- This piece reaches forward from a machine's base and carries a front foot.
- Datum: the front face of the base's cross member, an 80 × 80 mm steel tube. The leg butts squarely against it, level with it.
- A 3 mm steel plate closes the leg's front end; its outer face is 420 mm from the datum.
- A solid foot lug with an 80 × 80 mm face is welded to one side, from 340 to 420 mm. The foot's centre is 380 mm from the datum and 100 mm to the side of the leg's axis.
- A steel brace, 40 mm wide, comes down from an upright and is welded to the leg's top from 0 to 80 mm, 20 mm off the leg's axis on the foot's side.
- Load: up to 1,000 N upward at the foot, when an uneven floor leaves one front foot carrying the whole front share.
- The frame is welded, then washed and coated. Dry indoor use.
- 120 a year, two per machine.

The leg is a cantilever with a foot at its end, welded at both ends to steel. Square S235 tube suits that: 80 × 80 × 4 mm, sawn to 417 mm so that the end plate brings it to 420 mm. Its height matches the cross member and the lug, so the welds run along full edges.

At the root, 1,000 N × 380 mm = 380 N·m acts on a section modulus of 27,800 mm³, which gives 14 MPa even without the brace. The foot's end gives by less than 0.1 mm in bending, so the machine does not rock on it.

Once the end plate and the cross member close the tube, air trapped inside would expand and blow through the last weld. A 6.6 mm vent halfway along lets it out. The vent is in the underside, out of sight, where wash water can also drain.

The model, in CadQuery:

```python
"""Leg."""

import cadquery as cq

CLEAR = {3: 3.4, 4: 4.5, 5: 5.5, 6: 6.6, 8: 9}
CAP = 3
TUBE = 80
TUBE_R = 8
THIN_WALL = 4
LEG_L = 420


def box_tube(plane, w, h, length, wall):
    outer = cq.Sketch().rect(w, h).vertices().fillet(TUBE_R)
    inner = cq.Sketch().rect(w - 2 * wall, h - 2 * wall).vertices().fillet(TUBE_R - wall)
    bore = cq.Workplane(plane).placeSketch(inner).extrude(length)
    return cq.Workplane(plane).placeSketch(outer).extrude(length).cut(bore)


length = LEG_L - CAP

tube = box_tube("XZ", TUBE, TUBE, length, THIN_WALL)
vent = (
    cq.Workplane("XY", origin=(0, -length / 2, -TUBE / 2))
    .circle(CLEAR[6] / 2)
    .extrude(THIN_WALL)
)

result = tube.cut(vent)
```
